Behind the mast of a hand-cranked lifter, one piece has to carry both the winch's shelf and the push bar. Four hundred are made a year. Let x run rearward from the mast's axis and z upward from 960 mm above the floor. The mast's flat rear face is at x = 38. The push bar, 25.4 mm thick, crosses at x = 150, z = 18. The shelf's underside is at z = 281, from x = 140 to 280; it is 10 mm thick and has a slot of 30.3 × 10.3 mm, long side fore and aft, centred at x = 230. The winch's rope pulls up with 1.6 kN at x = 190, and a hand may press 250 N on the crank, 190 mm to one side. If it cranks on against the upper end stop, the rope's pull grows to 6.8 kN (204 mm crank, 57:14 gears, rope 30.4 mm from the drum's axis), and the bracket must bear that too.

All the neighbours lie on the mast's middle plane, so a single upright plate reaches them: 10 mm S355, laser cut and welded to the mast along 211 mm.

From a spine 52 mm deep, one limb runs back to the push bar and another rises at 35° to the shelf. The plate between them would carry little and is cut away, with 10 mm radii in the corners.

The rising limb is about 50 mm deep. The rope's 1.6 kN acts 100 mm behind its root, which gives 160 Nm and 38 MPa. Against the end stop, 6.8 kN gives 680 Nm and 163 MPa. The off-centre hand twists it with 250 × 0.19 = 47 Nm, or about 33 MPa of shear. At that stop, though, the rope's turns fill the drum, and its line passes the limb about 30 mm to one side, which makes 6.8 kN × 30 mm = 204 Nm. As the limb slopes, 204 × sin 35° = 117 Nm of this bends the plate sideways, and the hand can add its 47 Nm. On 10 mm plate these 164 Nm give 197 MPa, and with the 163 MPa that is 360 MPa, while S355 yields at 355 MPa. So the bracket as drawn doesn't safely bear the end stop. The plate must be 15 mm thick, which brings the sum down to 109 + 88 = 197 MPa, and the shelf's slot must then be 15.3 mm wide.

A tab 30 mm long stands 5 mm up into the shelf's slot and locates it, with room above for a plug weld. The bar's seat is a half-round notch in the plate's rear edge, 25.7 mm across, 0.3 mm over the tube. The bar is laid in from behind and welded.

The part in FreeCAD (millimetres):

```python
"""Winch bracket, drawn lying flat: y is the brief's z, and the thickness runs along z.

Its origin is on the mast's axis, level with the bracket's lower edge.
"""

from math import radians, tan

import FreeCAD as App
import Part
from FreeCAD import Vector

PLATE = 10
TAB_PLAY = 0.3
MAST_D = 76.2
SHELF_X = 210
SHELF_TOP = 1251
SHELF_TAB_X, SHELF_TAB_L = 20, 30  # the bracket's tab in the shelf
BRACKET_Z, BRACKET_H, BRACKET_TIP, BRACKET_SLOPE, THROAT_X, THROAT = 960, 211, 264, 35, 90, (88, 150)
BAR_D = 25.4
BAR_X = 150
BAR_Z = 978

back, top, rise = MAST_D / 2, SHELF_TOP - PLATE - BRACKET_Z, tan(radians(BRACKET_SLOPE))

points = [
    Vector(x, y, 0)
    for x, y in [
        (back, 0), (BAR_X, 0), (BAR_X, THROAT[0] - (BAR_X - THROAT_X) * rise),
        *[(THROAT_X, z) for z in THROAT], (BRACKET_TIP, THROAT[1] + (BRACKET_TIP - THROAT_X) * rise),
        (BRACKET_TIP, top), (THROAT_X + (top - BRACKET_H) / rise, top), (THROAT_X, BRACKET_H),
        (back, BRACKET_H),
    ]
]
bracket = Part.Face(Part.makePolygon(points + points[:1])).extrude(Vector(0, 0, PLATE))

# the throat's corners, the one above the bar and the one where the rising limb leaves the spine's top
corners = [
    e for e in bracket.Edges
    if e.BoundBox.ZLength > PLATE / 2
    and THROAT_X - 1 < e.CenterOfMass.x < BAR_X + 1
    and 1 < e.CenterOfMass.y < BRACKET_H + 1
]
bracket = bracket.makeFillet(PLATE, corners)

tab = Part.makeBox(
    SHELF_TAB_L, PLATE, PLATE,
    Vector(SHELF_X + SHELF_TAB_X - SHELF_TAB_L / 2, top - PLATE / 2, 0),
)
bar = Part.makeCylinder((BAR_D + TAB_PLAY) / 2, PLATE, Vector(BAR_X, BAR_Z - BRACKET_Z, 0))

result = bracket.fuse(tab).cut(bar).removeSplitter()
Part.show(result)
```
